- Behind the 2 mm rear panel of a controller, this part holds one end of two mould-cable sockets that sit one above the other. They are screwed on from outside.
- Datum: the panel's inner face, midway between the two sockets. The four screws lie on one upright line, 22 and 54 mm above and below the datum.
- M4 screws pass through 4.5 mm holes in socket flange and panel and reach 6 mm beyond the panel.
- Room: 9 mm to each side of the screw line, where the socket cut-outs and a fan frame begin, and 72 mm up and down.
- Load: cable hoods are latched by hand with about 50 N, many times a year.
- Dry workshop air, up to 45 °C.
- 2,000 a year, ten in each machine.

Four threads on one line suit a plain bar: 12 x 5 mm bright S235, sawn to 122 mm, drilled and tapped in a jig, then zinc plated. It needs no tooling beyond the jig.

- One bar replaces four loose nuts. Once two screws have started it cannot turn, so nobody has to hold a spanner behind the panel.
- At 5 mm thick it gives M4 seven turns of thread (5 / 0.7). The 2 mm panel itself would give fewer than three. The screws end 1 mm beyond the bar.
- At 12 mm wide it keeps 3 mm clear of the socket cut-outs on one side and of the fan frame on the other.
- The length leaves 7 mm beyond the centres of the outer holes.
- The bar is the same either way up and either way round, so it cannot be fitted wrongly.

The part in OpenSCAD (millimetres):

```openscad
// Socket nut bar. It lies behind the panel and takes the screws at one end of both mould sockets.

$fn = 96;

HEATER_Z = 40;
SENSOR_Z = 116;
MOULD_HOLES = [130, 32];
NUT_BAR = [12, 122, 5];
NUT_BAR_HOLES = [for (i = [-1, 1], j = [-1, 1]) (i * (SENSOR_Z - HEATER_Z) + j * MOULD_HOLES[1]) / 2];
eps = 0.01;

module bar() {
    difference() {
        translate([-NUT_BAR[0] / 2, -NUT_BAR[1] / 2, 0])
            cube(NUT_BAR);
        for (y = NUT_BAR_HOLES)
            translate([0, y, -eps])
                cylinder(h = NUT_BAR[2] + 2 * eps, d = 4);  // M4
    }
}

bar();
```
